Main shell of a hand-held 3D-printing pen. Datum: nozzle tip, z up the pen, y to the back.

- Nose cone: 19 mm spigot, z 27 to 33; two 2.2 mm screws at z 30, 25 and 155 degrees from +x.
- Circuit board 16 x 88 mm: back face at y 5.5, screws at z 83 and 140.
- Buttons, 8 x 4.6 mm, through the -x side at z 121 and 132; slider knob, 6 x 4.2 mm with 8 mm travel, through the +x side at z 147; all at y 2.5.
- Feed unit: x -17 to 18, y -11 to 6.2, z 163 to 197; only its filament inlet goes on above, through the cap.
- Guide tube, 4 mm: on the axis up to z 54, then over to the feed unit. Its clip is held by a 1.7 mm screw from the front at x 10.2, z 98.
- Two lamps at z 100 and 106 and a trimmer at z 132, seen and reached through the back at x 0.
- A front lid and a tail cap close it. The lid is screwed from the front at z 49 and from the back at z 165; the cap has two screws from the back at z 192, x 0 and -9, and a catch inside the front wall at z 193. A holding collar slides up from the nose until its lower end is at z 78, screwed from the back at z 92. Its top slants from z 111 on the -x side, below the buttons, to z 134 on the +x side.

The hot end below runs at 210 °C. The tail may see 25 N. One a year.

The feed unit makes the tail wide, while hand and collar want a slim nose. So the shell flares from 23.4 mm round at the nose to 42 x 31 mm at the tail, and the collar slides up over the slim end.

The board slides in from the open tail. The front is open under the lid, so its screws and the wiring are reached from there. Everything they fix to is part of the shell: a ring bored 19.2 mm for the cone's spigot, two posts for the board, and bosses for lid, collar and tube clip, with pilot holes for tapping screws. Walls are 1.6 mm.

Openings for buttons and knob are 0.6 mm larger than the pieces, plus the slider's travel. Rows of four slots, 1.4 x 5 mm, at z 37 let out heat above the hot end.

With so many inner features and only one wanted, powder-printed nylon avoids both a mould and supports.

The model, in CadQuery:

```python
"""Pen body."""

import math
import cadquery as cq

PILOT_22 = 1.75
CLEAR_22 = 2.4
HEAD_22 = 4.8
PILOT_17 = 1.35
PLAY = 0.2
LEAD_IN = 0.4
PEN_WALL = 1.6
PEN = [(27, 11.7, 11.7, 2, 0), (46, 13, 12.3, 2.1, 0), (76, 13.5, 12.5, 2.2, 0), (124, 14.8, 13, 2.4, 0), (153, 18.6, 14.5, 2.6, 0),
       (182, 20.8, 15.5, 2.8, 0), (207, 21, 15.6, 2.8, 0)]
NOSE_Z = PEN[0][0]
TAIL_Z = PEN[-1][0]
CAP_SEAM = [(-26, 178), (-20, 190), (-12, 196), (0, 198), (26, 199)]
LID_EDGE, LID_BACK, LID_SEAT, LID_SCREW = [(26, 74), (12, 58), (6, 45), (0, 42), (-6, 47), (-9, 70), (-10.5, 120), (-14, 155), (-13, 173), (-6, 185), (6, 190), (26, 191)], -1.5, -7.5, (0, -9.6, 49)
STAY_SCREW, STAY_SEAT = (-3, 13.2, 165), 11.2  # holds the lid's upper end from the back
VENTS, VENT_Z, VENT_SIZE = (-4.5, -1.5, 1.5, 4.5), 37, (1.4, 5)
SPIGOT_D = 19
SPIGOT_H = 6
CONE_SCREW_Z = 30
CONE_SCREW_ANGLES = (25, 155)
TUBE_D = 4
CLIP_AT = (-2, -3, 98)
CLIP_SCREW = (10.2, -1.5)
CLIP_T = 2
PEN_BOARD, PEN_BOARD_AT, PEN_BOARD_HOLES = (16, 88, 1), (0, 5.5, 114), [(0, -31), (0, 26)]
BUTTON_Y = 2.5
BUTTON_Z = (121, 132)
BUTTON_SIZE = (8, 4.6)
SLIDER_Z = 147
SLIDER_TRAVEL = 8
KNOB_SIZE = (6, 4.2)
PEN_LAMPS, TRIMMER_Z = (100, 106), 132
CAP_SCREW_Z, CAP_SCREWS = 192, [(0, 15.3), (-9, 14.7)]
CATCH_X = (-6, 0)
CATCH_Y = -13.3
CATCH_Z = 193
CATCH_BARB = 1
CATCH_RAMP = 3
COLLAR_SCREW = (0, 14.6, 92)


def block(x0, x1, y0, y1, z0, z1):
    return cq.Workplane("XY", origin=(x0, y0, z0)).box(x1 - x0, y1 - y0, z1 - z0, centered=False)


def between(rows, z):
    """The row at height z, on curves that pass through the rows without overshoot."""
    rates = [[(v - u) / (b[0] - a[0]) for u, v in zip(a, b)] for a, b in zip(rows, rows[1:])]
    slopes = [rates[0], *([2 * p * q / (p + q) if p * q > 0 else 0 for p, q in zip(a, b)] for a, b in zip(rates, rates[1:])), rates[-1]]
    k = max(0, min(sum(row[0] <= z for row in rows) - 1, len(rows) - 2))
    step = rows[k + 1][0] - rows[k][0]
    t = (z - rows[k][0]) / step
    return [(1 + 2 * t) * (1 - t) ** 2 * a + t * (1 - t) ** 2 * step * p + t * t * (3 - 2 * t) * b + t * t * (t - 1) * step * q
            for a, b, p, q in zip(rows[k], rows[k + 1], slopes[k], slopes[k + 1])]


def flowing(rows, z0, z1, count, grow=0.0):
    """A smooth solid lofted through oval sections from z0 to z1."""
    sections = []
    for k in range(count):
        z, a, b, n, y = between(rows, z0 + (z1 - z0) * k / (count - 1))
        turns = [math.pi * (i + 7.5) / 10 for i in range(20)]
        reach = [(abs(math.cos(t)) ** n + abs(math.sin(t)) ** n) ** (-1 / n) for t in turns]
        points = [cq.Vector((a + grow) * r * math.cos(t), y + (b + grow) * r * math.sin(t), z) for t, r in zip(turns, reach)]
        sections.append(cq.Wire.assembleEdges([cq.Edge.makeSpline(points, periodic=True, parameters=list(range(21)))]))
    return cq.Workplane(obj=cq.Solid.makeLoft(sections))


def side_plane(y):
    """The x-z plane at the given y; it extrudes toward -y."""
    return cq.Workplane("XZ", origin=(0, y, 0))


def pen_skin(grow):
    """The pen's outer form, or the same form grown or shrunk; it runs past both ends."""
    return flowing(PEN, NOSE_Z - 2, TAIL_Z + 2, 16, grow)


def cap_zone():
    """All that lies above the tail cap's seam."""
    return (
        side_plane(30)
        .spline(CAP_SEAM)
        .lineTo(CAP_SEAM[-1][0], TAIL_Z + 5)
        .lineTo(CAP_SEAM[0][0], TAIL_Z + 5)
        .close()
        .extrude(60)
    )


def lid_zone():
    """All that lies in front of the lid's opening."""
    edge = cq.Edge.makeSpline([cq.Vector(x, z, 0) for x, z in LID_EDGE])
    spots = [(p.x, p.y) for p in edge.positions([k / 60 for k in range(61)])]
    return side_plane(LID_BACK).spline(spots).close().extrude(25)


PEN_BOARD_SCREWS = [(PEN_BOARD_AT[0] + x, PEN_BOARD_AT[2] + z) for x, z in PEN_BOARD_HOLES]
CONE_SCREW_R = PEN[0][2] - 0.3
CONE_SCREW_WAYS = [(math.cos(math.radians(angle)), math.sin(math.radians(angle)), 0) for angle in CONE_SCREW_ANGLES]

# ring for the nose cone, pillar for the lid's screw, posts for the board, bosses for the screws of collar, lid stay and tube clip
inside = (
    cq.Workplane("XY", origin=(0, 0, NOSE_Z)).circle(11).extrude(SPIGOT_H)
    .union(side_plane(LID_SEAT).center(0, LID_SCREW[2]).slot2D(2.4 + 7, 7).extrude(-20))
    .union(side_plane(PEN_BOARD_AT[1]).pushPoints(PEN_BOARD_SCREWS).circle(2.5).extrude(-10))
    .union(side_plane(COLLAR_SCREW[1]).center(COLLAR_SCREW[0], COLLAR_SCREW[2]).circle(2.75).extrude(8))
    .union(side_plane(STAY_SEAT).center(STAY_SCREW[0], STAY_SCREW[2]).circle(3.75).extrude(-6))
    .union(block(PEN_BOARD[0] / 2 + 0.3, 16, CLIP_SCREW[1] + CLIP_T, 12, CLIP_AT[2] - 2.5, CLIP_AT[2] + 2.5))
    .intersect(pen_skin(-PEN_WALL / 3))
)

body = (
    pen_skin(0)
    .cut(pen_skin(-PEN_WALL))
    .cut(block(-30, 30, -30, 30, 0, NOSE_Z))
    .cut(cap_zone())
    .cut(lid_zone())
    .union(inside)
)

# socket for the nose cone's spigot, with a lead-in chamfer
socket_r = (SPIGOT_D + PLAY) / 2
body = body.cut(
    cq.Workplane("XZ", origin=(0, 0, NOSE_Z))
    .polyline([(0, 0), (socket_r + LEAD_IN, 0), (socket_r, LEAD_IN), (socket_r, SPIGOT_H), (0, SPIGOT_H)])
    .close()
    .revolve(360, (0, 0), (0, 1))
)

# tube passage and screw holes
body = (
    body
    .cut(cq.Workplane("XY", origin=(0, 0, LID_SCREW[2] - 5)).circle((TUBE_D + 0.6) / 2).extrude(10))
    .cut(side_plane(LID_SEAT).center(0, LID_SCREW[2]).circle(PILOT_22 / 2).extrude(-6))
    .cut(side_plane(PEN_BOARD_AT[1]).pushPoints(PEN_BOARD_SCREWS).circle(PILOT_22 / 2).extrude(-6))
    .cut(side_plane(COLLAR_SCREW[1]).center(COLLAR_SCREW[0], COLLAR_SCREW[2]).circle(PILOT_22 / 2).extrude(7.2))
    .cut(side_plane(STAY_SCREW[1]).center(STAY_SCREW[0], STAY_SCREW[2]).circle(CLEAR_22 / 2).extrude(3))
    .cut(side_plane(STAY_SCREW[1]).center(STAY_SCREW[0], STAY_SCREW[2]).circle(HEAD_22 / 2).extrude(-3))
    .cut(side_plane(CLIP_SCREW[1]).center(CLIP_SCREW[0], CLIP_AT[2]).circle(PILOT_17 / 2).extrude(-7))
)
for way in CONE_SCREW_WAYS:
    axis = cq.Workplane(cq.Plane(origin=(0, 0, CONE_SCREW_Z), xDir=(0, 0, 1), normal=way))
    body = body.cut(axis.workplane(offset=SPIGOT_D / 2 - 1).circle(CLEAR_22 / 2).extrude(5))
    body = body.cut(axis.workplane(offset=CONE_SCREW_R).circle(HEAD_22 / 2).extrude(3))

# vents above the hot end, in front and back
body = body.cut(
    cq.Workplane("XZ")
    .pushPoints([(x, VENT_Z) for x in VENTS])
    .slot2D(VENT_SIZE[1], VENT_SIZE[0], 90)
    .extrude(20, both=True)
)

# windows of the two buttons
body = body.cut(
    cq.Workplane("YZ")
    .pushPoints([(BUTTON_Y, z) for z in BUTTON_Z])
    .slot2D(BUTTON_SIZE[0] + 3 * PLAY, BUTTON_SIZE[1] + 3 * PLAY, 90)
    .extrude(-25)
)

# slot of the speed slider
body = body.cut(
    cq.Workplane("YZ")
    .center(BUTTON_Y, SLIDER_Z)
    .rect(KNOB_SIZE[1] + 3 * PLAY, KNOB_SIZE[0] + SLIDER_TRAVEL + 3 * PLAY)
    .extrude(25)
    .edges("|X")
    .fillet(1)
)

# two lamps and the temperature trimmer
body = body.cut(
    side_plane(PEN_BOARD_AT[1] + 2)
    .pushPoints([(0, z) for z in (*PEN_LAMPS, TRIMMER_Z)])
    .circle(1.3)
    .extrude(-10)
)

for x, y in CAP_SCREWS:
    body = body.cut(side_plane(5).center(x, CAP_SCREW_Z).circle(CLEAR_22 / 2).extrude(-15))
    body = body.cut(side_plane(y).center(x, CAP_SCREW_Z).circle(HEAD_22 / 2).extrude(-3))
body = body.cut(
    block(CATCH_X[0] - 0.5, CATCH_X[1] + 0.5, CATCH_Y - CATCH_BARB - PLAY, CATCH_Y, CATCH_Z - CATCH_RAMP - 0.5, CATCH_Z + 0.05)
)

result = body
```
